Each leg of a motion platform leans sideways on a level pin. This part holds that pin above the base frame.

- Datum: pin axis (y), at mid length. A steel pad lies 75 mm below, with M10 threads at (±59, ±60) and 8 mm dowels at (±59, 0).
- Pin: 25 mm, 143 mm from head to shoulder. Head 38 mm with flats 32 apart; M20 nut, 37 mm washer. It must not turn.
- A joint block swings on it, 88 mm long over its bush flanges.
- At full lean, 57° from upright, the leg's fork dips to 60 mm below the axis, within y = ±40.
- Load: 13.5 kN along the leg, push or pull. The leg also tilts along the pin, up to 47° toward +y and 20° toward -y, about a cross axis 42 mm above the pin's.
- The dowel holes in pad and part may differ slightly in spacing.
- 240 a year, indoors.

Two cheeks on a flange carry the pin on both sides of the joint block. I mill them from one piece of 6061, so that both pin holes are reamed in line.

The gap is 88.2 mm, which leaves the block 0.2 mm of float. Its floor is cut 3 mm into the 17 mm flange, to 61 mm below the axis. Without that, the fork would strike the flange at full lean; with it, about 1 mm is left.

A pocket 3 mm deep holds the pin's head by its flats. On the other side a 46 mm recess, 18 mm deep, sinks washer, nut and pin end. The cheek there still bears on 19.9 mm of pin. It is loaded most when the leg tilts 20° away from it. The load then crosses the pin's axis 42 × tan 20° = 15.3 mm off centre, toward this cheek. The cheeks bear 54.1 and 61.5 mm from the centre, so this one takes 13,500 × cos 20° × 76.8 / 115.6 = 8,430 N. That is 8,430 / (25 × 19.9) = 17 MPa.

At 47° of tilt the leg thrusts 13,500 × sin 47° = 9,870 N along the pin against one cheek, 61 mm above the gap's floor. The cheek's root is 80 × 37.9 mm, so this bends it to 9,870 × 61 / (80 × 37.9² / 6) = 31 MPa. 6061-T6 yields at about 240 MPa.

Four counterbored holes take M10 screws with their heads flush. One dowel hole is round and places the bracket. The other is a slot with 1 mm of float, which only sets its direction.

The model, in FreeCAD:

```python
"""Foot bracket. Origin on the lean axis, y toward the middle of the machine."""

import math

import FreeCAD as App
import Part
from FreeCAD import Vector

FOOT_Z = 135
LEAD_IN = 0.8
PIN_PLAY = 0.03
JOINT_FLOAT = 0.2
BASE_H = 40
PAD_T = 20
DOWEL_D = 8
DOWEL_SEAT, DOWEL_FLOAT, DOWEL_LEAD = DOWEL_D + PIN_PLAY, 1, 0.5  # the second dowel of a pair has so much room along its slot
FLANGE_T, FLANGE_SEAT = 17, 7  # the flange's thickness; metal under its screw heads
BRACKET_W, BRACKET_D, CHEEK_W, CHEEK_TOP, CHEEK_R, ROOT_R = 148, 164, 80, 37, 16, 7
BRACKET_BASE = BASE_H + PAD_T - FOOT_Z
BRACKET_HOLES = [(x, y) for x in (-59, 59) for y in (-60, 60)]
BRACKET_DOWELS = [(-59, 0), (59, 0)]
CROSS_D = 85
PIN_D = 25
PIN_GRIP = 146
PIN_HEAD = 38
PIN_AF = 32
BUSH_WALL = 1.5
NUT_RECESS_D = 46
PIN_SINK = 3  # so deep a pin's head lies in the pocket that keys it
CHEEK_GAP = CROSS_D + 2 * BUSH_WALL + JOINT_FLOAT
CLEAR = {3: 3.4, 4: 4.5, 5: 5.5, 6: 6.6, 8: 9, 10: 11}
COUNTERBORE = {6: 11, 10: 17.5}
UP = Vector(0, 0, 1)


def bore(part, at, way, d, depth, lead=0.0):
    """Takes a round hole out of the part, from a point along a direction, with a lead-in."""
    part = part.cut(Part.makeCylinder(d / 2, depth, at, way))
    if lead:
        part = part.cut(Part.makeCone(d / 2 + lead, d / 2, lead, at, way))
    return part


def dowel_seats(part, hole, slot, z):
    """Through a flange: a reamed hole that places it on one dowel, and a slot along x that clocks it on the other."""
    part = bore(part, Vector(*hole, z), UP, DOWEL_SEAT, FLANGE_T, DOWEL_LEAD)
    x, y = slot
    u, r = DOWEL_FLOAT / 2, DOWEL_SEAT / 2
    a, b = Vector(x - u, y - r, z), Vector(x + u, y - r, z)
    c, d = Vector(x + u, y + r, z), Vector(x - u, y + r, z)
    seat = Part.Wire([
        Part.LineSegment(a, b).toShape(),
        Part.Arc(b, Vector(x + u + r, y, z), c).toShape(),
        Part.LineSegment(c, d).toShape(),
        Part.Arc(d, Vector(x - u - r, y, z), a).toShape(),
    ])
    part = part.cut(Part.Face(seat).extrude(UP * FLANGE_T))
    rim = [e for e in part.Edges
           if abs(e.BoundBox.ZMin - z) < 1e-3 and abs(e.BoundBox.ZMax - z) < 1e-3
           and abs(e.CenterOfMass.x - x) < DOWEL_SEAT and abs(e.CenterOfMass.y - y) < DOWEL_SEAT]
    return part.makeChamfer(DOWEL_LEAD, rim)


def outline(points, y):
    """A face across the y axis through corners (x, z) or (x, z, radius)."""
    corners = [Vector(p[0], y, p[1]) for p in points]
    turns = []
    for i, p in enumerate(points):
        corner = corners[i]
        if len(p) < 3:
            turns.append((corner, None, corner))
            continue
        r = p[2]
        back = (corners[i - 1] - corner).normalize()
        ahead = (corners[(i + 1) % len(corners)] - corner).normalize()
        half = back.getAngle(ahead) / 2
        reach = r / math.tan(half)
        middle = (back + ahead).normalize() * (r / math.sin(half) - r)
        turns.append((corner + back * reach, corner + middle, corner + ahead * reach))
    edges = []
    for i, (start, middle, end) in enumerate(turns):
        edges.append(Part.LineSegment(turns[i - 1][2], start).toShape())
        if middle is not None:
            edges.append(Part.Arc(start, middle, end).toShape())
    return Part.Face(Part.Wire(edges))


def oblong(x0, x1, y0, y1, r):
    """Corners of a rectangle with rounded corners."""
    return [(x0, y0, r), (x1, y0, r), (x1, y1, r), (x0, y1, r)]


BRACKET_FLOOR = BRACKET_BASE + FLANGE_T
GAP_FLOOR = BRACKET_FLOOR - 3  # the fork's ear dips between the cheeks at full lean
CHEEK = [(-BRACKET_W / 2, BRACKET_BASE), (BRACKET_W / 2, BRACKET_BASE), (BRACKET_W / 2, BRACKET_FLOOR), (CHEEK_W / 2, BRACKET_FLOOR, ROOT_R),
         (CHEEK_W / 2, CHEEK_TOP, CHEEK_R), (-CHEEK_W / 2, CHEEK_TOP, CHEEK_R), (-CHEEK_W / 2, BRACKET_FLOOR, ROOT_R), (-BRACKET_W / 2, BRACKET_FLOOR)]


def head_seat(head, across):
    """Corners of the pocket that holds a pin's head by its flats."""
    u, v = (across + JOINT_FLOAT) / 2, (head + 1) / 2
    return oblong(-u, u, -v, v, head // 4)


PIN_SEAT = head_seat(PIN_HEAD, PIN_AF)

bracket = outline(CHEEK, -BRACKET_D / 2).extrude(Vector(0, BRACKET_D, 0))
bracket = bracket.cut(Part.makeBox(2 * BRACKET_W, CHEEK_GAP, CHEEK_TOP - GAP_FLOOR, Vector(-BRACKET_W, -CHEEK_GAP / 2, GAP_FLOOR)))
bracket = bracket.cut(outline(PIN_SEAT, -BRACKET_D / 2).extrude(Vector(0, PIN_SINK, 0)))
bracket = bore(bracket, Vector(0, PIN_SINK - BRACKET_D / 2, 0), Vector(0, 1, 0), PIN_D, BRACKET_D, LEAD_IN)
bracket = bore(bracket, Vector(0, BRACKET_D / 2, 0), Vector(0, -1, 0), NUT_RECESS_D, BRACKET_D - PIN_GRIP, LEAD_IN)
for x, y in BRACKET_HOLES:
    bracket = bore(bracket, Vector(x, y, BRACKET_BASE), UP, CLEAR[10], FLANGE_T)
    bracket = bore(bracket, Vector(x, y, BRACKET_BASE + FLANGE_SEAT), UP, COUNTERBORE[10], FLANGE_T)
bracket = dowel_seats(bracket, *BRACKET_DOWELS, BRACKET_BASE)

result = bracket
Part.show(result)
```
